A floor-sweeping robot runs on a front wheel that stands in the stream of litter. We need a guard that turns drinks cans, 66 mm across, to either side before the wheel meets them.

Datum: the floor, the centre plane (x) and the nose (y, rearward).
- Wheel: 100 mm across, axle at y 252, rollers 31 wide; 50 over the axle's bolt ends.
- Floor plate of the welded steel frame: underside at 160, 3 mm thick. It has two slots, 14.2 × 2.9, centred at x ±17.5, y 193.3. Each is turned 30 degrees from the direction of travel, opening rearward. The battery stands on the plate's top, over the slots.
- Floor rib, welded across under the floor plate: front face at y 212, lower edge at 130.

The robot drives at up to 1.2 m/s, so a full can of 0.35 kg hits with about 0.25 J, many times a day. It also crosses 20 mm sills. Dry, dusty floors. 3,000 a year.

The guard has to split the stream ahead of the wheel and survive constant small knocks. A single strip of 2.66 mm S235, laser-cut and bent once into a V, does both: the bend makes the point, and the fold stiffens the two wings.

Each wing runs back 55 mm at 30 degrees, so the V ends 57 mm wide and covers the 50 mm over the axle's bolt. At the front of the wheel its inner faces are still 5 mm clear of the rollers. The wings end 0.7 mm ahead of the floor rib, so they can't be made longer above its lower edge at 130; below it they needn't be.

The lower edge stands 48 mm above the floor. That catches a lying can 18 mm below its top, and stays well clear of a 20 mm sill. The wings are 112 mm high and reach up to the floor plate. A 14 mm tab on each enters its slot, so the piece finds its place without a jig. It is welded there from below, as the battery needs the plate's top flat. It is powder-coated with the frame.

The part in build123d (millimetres):

```python
"""Litter plough. A wedge ahead of the front wheel: it turns cans and bottles aside, and they pass on either hand to the sweeping roller behind"""

import math
from build123d import *

EAST, BACK, UP = Vector(1, 0, 0), Vector(0, 1, 0), Vector(0, 0, 1)
SIDES = (1, -1)  # left, right
SHEET = 2.66
BEND = 3.2


def outline(points, inset=0.0):
    """A face in XY through corners (u, v) or (u, v, radius), drawn in by inset all round."""
    spots = [Vector(p[0], p[1]) for p in points]
    hand = math.copysign(1, sum(a.cross(b).Z for a, b in zip(spots, spots[1:] + spots[:1])))
    turns = []
    for k, (spot, given) in enumerate(zip(spots, points)):
        a, b = (spot - spots[k - 1]).normalized(), (spots[(k + 1) % len(spots)] - spot).normalized()
        spot += UP.cross(a + b) * (hand * inset / (1 + a.dot(b)))
        radius = max(given[2] - inset * hand * math.copysign(1, a.cross(b).Z), 0.3) if len(given) > 2 and given[2] else 0
        half = math.radians(a.get_angle(b)) / 2
        reach = radius * math.tan(half)
        turns.append((spot - a * reach, spot + (b - a).normalized() * (radius / math.cos(half) - radius) if radius else None, spot + b * reach))
    edges = []
    for (start, middle, end), after in zip(turns, turns[1:] + turns[:1]):
        edges += [Edge.make_three_point_arc(start, middle, end)] if middle is not None else []
        edges += [Edge.make_line(end, after[0])] if (after[0] - end).length > 1e-6 else []
    return Face(Wire(edges))


def across(axis, at):
    """The sketch plane square to an axis; its coordinates are (y, z), (x, z) or (x, y)."""
    return {"x": Plane.YZ.offset(at), "y": Plane.XZ.offset(-at), "z": Plane.XY.offset(at)}[axis]


def prism(axis, points, start, end, inset=0.0, draft=0.0):
    """An outline drawn along an axis; with draft it narrows toward the end."""
    first = across(axis, start) * outline(points, inset)
    if not draft:
        return Solid.extrude(first, {"x": EAST, "y": BACK, "z": UP}[axis] * (end - start))
    last = across(axis, end) * outline(points, inset + abs(end - start) * math.tan(math.radians(draft)))
    return Solid.make_loft([first.outer_wire(), last.outer_wire()], True)


def strip(path, thick):
    """The section of a bent sheet along its centre line."""
    spots, sides = [Vector(p) for p in path], ([], [])
    for k, spot in enumerate(spots):
        ways = [(spots[n + 1] - spots[n]).normalized() for n in (k - 1, k) if 0 <= n < len(spots) - 1]
        a, b = ways[0], ways[-1]
        for side, hand in zip(sides, SIDES):
            corner = spot + UP.cross(a + b) * (hand * thick / 2 / (1 + a.dot(b)))
            side.append((corner.X, corner.Y, (len(ways) - 1) * (BEND + thick * (a.cross(b).Z * hand < 0))))
    return sides[0] + sides[1][::-1]


def swung(point, about, degrees):
    """A point of a sketch, turned about a pivot."""
    return tuple(Vector(about) + (Vector(point) - Vector(about)).rotate(Axis.Z, degrees))[:2]


FLOOR_Z = 160
PLOUGH_Y, PLOUGH_SPREAD, PLOUGH_FOOT, PLOUGH_L, PLOUGH_TAB = 163, 30, 48, 55, (28, 42)  # its point; degrees of a wing from the middle; its lower edge; a wing's length and tab


def plough_wing(side, *runs):
    """Points on the centre line of a wing, so far from the point."""
    return [swung((0, PLOUGH_Y + run), (0, PLOUGH_Y), -side * PLOUGH_SPREAD) for run in runs]


with BuildPart() as plough:
    add(prism("z", strip(plough_wing(-1, PLOUGH_L, 0) + plough_wing(1, PLOUGH_L), SHEET), PLOUGH_FOOT, FLOOR_Z))
    add([prism("z", strip(plough_wing(side, *PLOUGH_TAB), SHEET), FLOOR_Z, FLOOR_Z + SHEET) for side in SIDES])

result = plough.part
```
